An oven's door slides back along this outer side wall. From the wall's lower front corner, six M6 screws of the door's rail sit 60 mm up, the first 38 mm back and the rest at 167 mm steps; their nuts are in the base's flange behind, and the front frame and a rear post have flanges there too, the post's from 896.5 mm back. The front stop's two M6 screws, 50 and 78 mm back and 197 mm up, reach nuts in a backing plate. The rear stop's M6 screw (891 back, 197 up) and a guide pad's two (38 and 62 back, 627 up) have nothing behind them, and the rear stop pulls with up to 0.5 kN. The rear panel begins at 910 mm, and a moving arm passes over the top edge from 662.5 mm up. The wall is splashed and wiped daily. Yearly need: 800.

Nothing here asks for a fold: the frame, base and post behind the wall already have flanges to weld to. So the panel is a flat laser-cut sheet of 1.5 mm 304 stainless, 909.5 x 661 mm. That leaves 0.5 mm at the rear seam and 1.5 mm under the moving arm.

The holes come in two kinds. Where the nut sits in another piece, at the rail and the front stop, the panel has 7 mm clearance holes and the screws clamp through it. At the rear stop and the guide pad it must hold the thread itself. Sheet of 1.5 mm is too thin to tap for M6, so those three holes are 8.7 mm, for self-clinching nuts pressed in from behind.

The rear stop's nut is 11 mm across, so it reaches 896.5 mm back, just where the post's flange begins. Against a straight flange it has no play and may keep the panel from lying flat. The post's designer is therefore asked for a notch in that flange's front edge, 2 mm deep and 16 mm high, centred 197 mm up. It gives the nut 2 mm behind and 2.5 mm above and below, and elsewhere the flange keeps its full 13 mm lap with the panel for the welds.

CAD program (FreeCAD, mm):

```python
"""Right panel. x runs back from its front edge and z up from the floor, so its lower edge lies at z = 772; its outer face is y = 0."""

import FreeCAD as App
import Part
from FreeCAD import Vector

SKIN = 1.5
CLINCH_HOLE = 8.7
BASE_Z = 772
SEAM_X, SEAM_GAP, PANEL_TOP = 910, 0.5, 1433
RAIL_Z = 832
RAIL_FIRST = 38
RAIL_PITCH = 167
RAIL_HOLES = 6
STOP_X = 855
STOP_Z = 969
STOP_HOLE = 36
DOG_X = 140
STOP_BAR_HOLES = (30, 58)
BUFFER_L = 20
BUFFER_SET = 6
MAGNET_H = 6
INNER_PAD_Z = 1399
INNER_PAD_HOLES = (38, 62)
RAIL_SCREWS = [(RAIL_FIRST + i * RAIL_PITCH, RAIL_Z) for i in range(RAIL_HOLES)]
STOP_SCREW = (STOP_X + STOP_HOLE, STOP_Z)
BUFFER_X = DOG_X - MAGNET_H - BUFFER_L
STOP_BAR_SCREWS = [(BUFFER_X - BUFFER_SET - d, STOP_Z) for d in STOP_BAR_HOLES]
INNER_PAD_SCREWS = [(x, INNER_PAD_Z) for x in INNER_PAD_HOLES]


def holes(points, diameter):
    return [
        Part.makeCylinder(diameter / 2, SKIN + 2, Vector(x, -1, z), Vector(0, 1, 0))
        for x, z in points
    ]


panel = Part.makeBox(SEAM_X - SEAM_GAP, SKIN, PANEL_TOP - BASE_Z, Vector(0, 0, BASE_Z))
panel = panel.cut(
    holes(RAIL_SCREWS, 7)
    + holes([STOP_SCREW, *INNER_PAD_SCREWS], CLINCH_HOLE)
    + holes(STOP_BAR_SCREWS, 7)
)

result = panel
Part.show(result)
```
